- Removable back of a spin coater's housing: the chassis slides in behind it, services pass through it, and cooling air leaves by it.
- Datum: x from the spindle axis, positive to the operator's right; z above the bench.
- Housing: 280 mm wide, z 15 to 181. Rear flanges with M4 nuts at x ±129, z 31, 98 and 165. Top side flanges end at x ±122; a foam gasket continues across the back at z 181.
- Mains inlet: 27 x 47 mm at (60, 100), M3 screws 20 mm either side.
- Vacuum manifold, 44 x 31 mm, passes through at (-86, 38.4).
- Two pipes in grommets for 25 mm holes: x -63.7, z 94.6 and 130.6.
- Vacuum union M14: (-98, 115). M4 earth studs: (34, 150), (60, 150).
- Air: 25 m³/h past a motor at x ±30 and a drive at x 78 to 118.
- Mains inside; fingers stay out.
- 300 yearly.

This panel carries the services, yet must come off to let the chassis out. It is one laser-cut sheet of 1.52 mm steel DC01 with a single bend, held by six screws. Powder coat protects it, masked at the earth studs.

The bend makes an 18 mm top flange that carries the gasket across the back. At 243.2 mm it fits between the housing's side flanges with 0.4 mm at each end.

Air leaves through 28 slots of 36 x 4 mm, grouped behind the motor and the drive. Together they open about 3,900 mm², so 25 m³/h passes at 0.0069 / 0.0039 = 1.8 m/s. A width of 4 mm keeps fingers out.

The manifold's window leaves 0.75 mm all round, so the panel slides on over it. The outline, slots and windows are broken by 0.3 mm on the outside for the hands. The round holes stay square-edged, as clinch nuts and studs need their full rim.

CAD program (CadQuery, mm):

```python
"""Rear panel. Outline, vents and windows are broken; the round holes stay square for their clinch nuts and studs."""

import math
import cadquery as cq


def sin(angle):
    return math.sin(math.radians(angle))


def cos(angle):
    return math.cos(math.radians(angle))


def tan(angle):
    return math.tan(math.radians(angle))


def on_circle(diameter, *angles):
    return [(diameter / 2 * cos(a), diameter / 2 * sin(a)) for a in angles]


CLEAR = {2: 2.4, 3: 3.4, 4: 4.5, 5: 5.5}
CLINCH_HOLE = {3: 4.2, 4: 5.4, 5: 6.4}
SHEET, BEND_R = 1.52, 1.52
BEND = SHEET + BEND_R
RELIEF_PAST, CORNER_GAP = 0.8, 0.4
BRUSHED = 0.3  # the break on cut edges that a hand meets
WIDTH, REAR_Y, TUB_Z = 280, 129, 15
HALF = WIDTH / 2
TUB_TOP = 181
FLANGE = 18
BACK_Y = REAR_Y + SHEET
FLANGE_SCREW_X = 129
REAR_SCREWS = [(i * FLANGE_SCREW_X, z) for z in (31, 98, 165) for i in (-1, 1)]
BASE_T = 6.35
BASE_Z = TUB_Z + SHEET
BASE_TOP = BASE_Z + BASE_T
DRAIN_CIRCLE, DRAIN_ANGLE = 147, 210
(DRAIN_X, DRAIN_Y), = on_circle(DRAIN_CIRCLE, DRAIN_ANGLE)
DRAIN_FALL = 2
DRAIN_POST_H = 65
SOCKET_OUTLETS = (12.5, 48.5)
SOCKET_Z = BASE_TOP + DRAIN_POST_H
GROMMETS, GROMMET_HOLE = [(DRAIN_X, SOCKET_Z + z - (REAR_Y - DRAIN_Y) * tan(DRAIN_FALL)) for z in SOCKET_OUTLETS], 25
MANIFOLD_X = -86
MANIFOLD_W = 44
MANIFOLD_H = 31
WINDOW_GAP = 0.75
VACUUM_PORT_X = -98
VACUUM_PORT_Z = 115
UNION_HOLE = 14.3
INLET_X, INLET_Z, INLET_W, INLET_H = 60, 100, 27.5, 47.5  # cut-out of an IEC 60320 C14 module
INLET_PITCH = 40
INLET_SCREWS = [(INLET_X + i * INLET_PITCH / 2, INLET_Z) for i in (-1, 1)]
REAR_EARTHS = [(x, 150) for x in (34, INLET_X)]
EARTH_STUD_D = 4
VENT_L, VENT_W, VENT_PITCH, VENT_ROWS = 36, 4, 8, (48, 92, 136)
VENTS = [(x + k * VENT_PITCH, z) for x, count, rows in ((-32, 8, VENT_ROWS[:2]), (92, 4, VENT_ROWS)) for z in rows for k in range(count)]


def folded_rear_panel():
    # Carries the services and lets the cooling air out
    folded = (
        cq.Workplane("YZ")
        .moveTo(BACK_Y, TUB_Z)
        .lineTo(BACK_Y, TUB_TOP - BEND)
        .tangentArcPoint((BACK_Y - BEND, TUB_TOP), relative=False)
        .lineTo(BACK_Y - FLANGE, TUB_TOP)
        .lineTo(BACK_Y - FLANGE, TUB_TOP - SHEET)
        .lineTo(BACK_Y - BEND, TUB_TOP - SHEET)
        .tangentArcPoint((REAR_Y, TUB_TOP - BEND), relative=False)
        .lineTo(REAR_Y, TUB_Z)
        .close()
        .extrude(HALF - FLANGE - CORNER_GAP, both=True)
    )
    height = TUB_TOP - TUB_Z - BEND - RELIEF_PAST
    plate = (
        cq.Workplane("XZ", origin=(0, BACK_Y, 0))
        .center(0, TUB_Z + height / 2)
        .rect(WIDTH - 2 * SHEET, height)
        .extrude(SHEET)
        .edges("|Y")
        .fillet(2)
    )
    return folded.union(plate)


window = (
    cq.Sketch()
    .rect(MANIFOLD_W + 2 * WINDOW_GAP, MANIFOLD_H + 2 * WINDOW_GAP)
    .vertices()
    .fillet(WINDOW_GAP)
)

# Vents and windows
panel = (
    folded_rear_panel()
    .copyWorkplane(cq.Workplane("XZ", origin=(0, BACK_Y, 0)))
    .pushPoints(VENTS)
    .slot2D(VENT_L, VENT_W, 90)
    .pushPoints([(INLET_X, INLET_Z)])
    .rect(INLET_W, INLET_H)
    .cutBlind(SHEET)
    .pushPoints([(MANIFOLD_X, BASE_TOP + MANIFOLD_H / 2)])
    .placeSketch(window)
    .cutBlind(SHEET)
)

# Break every edge of the back but the fold
panel = panel.faces(">Y").edges("not >Z").chamfer(BRUSHED)

# Round holes
panel = (
    panel.copyWorkplane(cq.Workplane("XZ", origin=(0, BACK_Y, 0)))
    .pushPoints(REAR_SCREWS)
    .circle(CLEAR[4] / 2)
    .pushPoints(INLET_SCREWS)
    .circle(CLINCH_HOLE[3] / 2)
    .pushPoints(GROMMETS)
    .circle(GROMMET_HOLE / 2)
    .pushPoints([(VACUUM_PORT_X, VACUUM_PORT_Z)])
    .circle(UNION_HOLE / 2)
    .pushPoints(REAR_EARTHS)
    .circle(EARTH_STUD_D / 2)
    .cutBlind(SHEET)
)

result = panel
```
